- An instrument in a plastic case floats up and down under this stop while a lander sinks at 1 m/s. The stop ends its rise and centres it.
- Datum: the plane of the four mounting points' undersides, on the lander's vertical axis.
- Mounts: M8 bolts at a radius of 476 mm, every 90°, into strips that lie on the part's upper face.
- Instrument: round boss on top, 264 mm in diameter, with its rim rounded to 14 mm. Its top must stop about 123 mm above the datum.
- Push: about 100 N upward for two hours, with light knocks.
- Water must pass through with little resistance.
- Room: a clear radius of 630 mm.
- Sea water for a year.
- Three a year.

The stop should yield a little when the case meets it, so it is HDPE, the softer choice over welded rod or metal mesh. At three a year, sheet formed over a shallow plug and then routed costs little.

It is a dome 6 mm thick with an inner radius of 830 mm, on a flat rim 980 mm across. At the boss's rim the dome's inside lies 123 mm above the datum, and its slope guides the boss toward the middle.

The router opens 126 holes of 56 mm in six rings, 70 mm apart. They take about 47% of the dome's plan area and leave at least 14 mm of web. The middle stays closed. Four 11 mm holes in the rim take the M8 bolts with room for scatter.

The model, in CadQuery:

```python
"""Limit net. Polyethylene, nearly half holes: it lets the water through, and gives when the instrument meets it.

z = 0 is the rim's underside; the brief's datum, where the strips lie on the rim, is at z = 6.
"""

import math
import cadquery as cq


def sin(angle):
    return math.sin(math.radians(angle))


def cos(angle):
    return math.cos(math.radians(angle))


def polar(radius, angle):
    return radius * cos(angle), radius * sin(angle)


SHELL_HOLE = 11
NET_R, NET_T, NET_ANGLE, NET_RIM, NET_BOLT_R, NET_HOLE, NET_RINGS, NET_PITCH = 830, 6, 33.5, 490, 476, 56, 6, 70
NET_SINK = NET_R * cos(NET_ANGLE)  # of the dome's centre under its rim
NET_HOLES = [polar(ring * NET_PITCH, 60 * k / ring) for ring in range(1, NET_RINGS + 1) for k in range(6 * ring)]
NET_TOP_ANGLE = math.degrees(math.acos((NET_SINK + NET_T) / (NET_R + NET_T)))  # where the upper skin meets the rim


def skin(radius, angle):
    """A point of the dome's section, at an angle from its axis."""
    return radius * sin(angle), radius * cos(angle) - NET_SINK


net = (
    cq.Workplane("XZ")
    .moveTo(NET_R * sin(NET_ANGLE), 0)
    .lineTo(NET_RIM, 0)
    .lineTo(NET_RIM, NET_T)
    .lineTo(*skin(NET_R + NET_T, NET_TOP_ANGLE))
    .threePointArc(skin(NET_R + NET_T, NET_TOP_ANGLE / 2), skin(NET_R + NET_T, 0))
    .lineTo(*skin(NET_R, 0))
    .threePointArc(skin(NET_R, NET_ANGLE / 2), (NET_R * sin(NET_ANGLE), 0))
    .close()
    .revolve(360, (0, 0), (0, 1))
)
holes = cq.Workplane("XY").pushPoints(NET_HOLES).circle(NET_HOLE / 2).extrude(NET_R)
bolt_holes = cq.Workplane("XY").polarArray(NET_BOLT_R, 0, 360, 4).circle(SHELL_HOLE / 2).extrude(NET_T)

result = net.cut(holes).cut(bolt_holes)
```
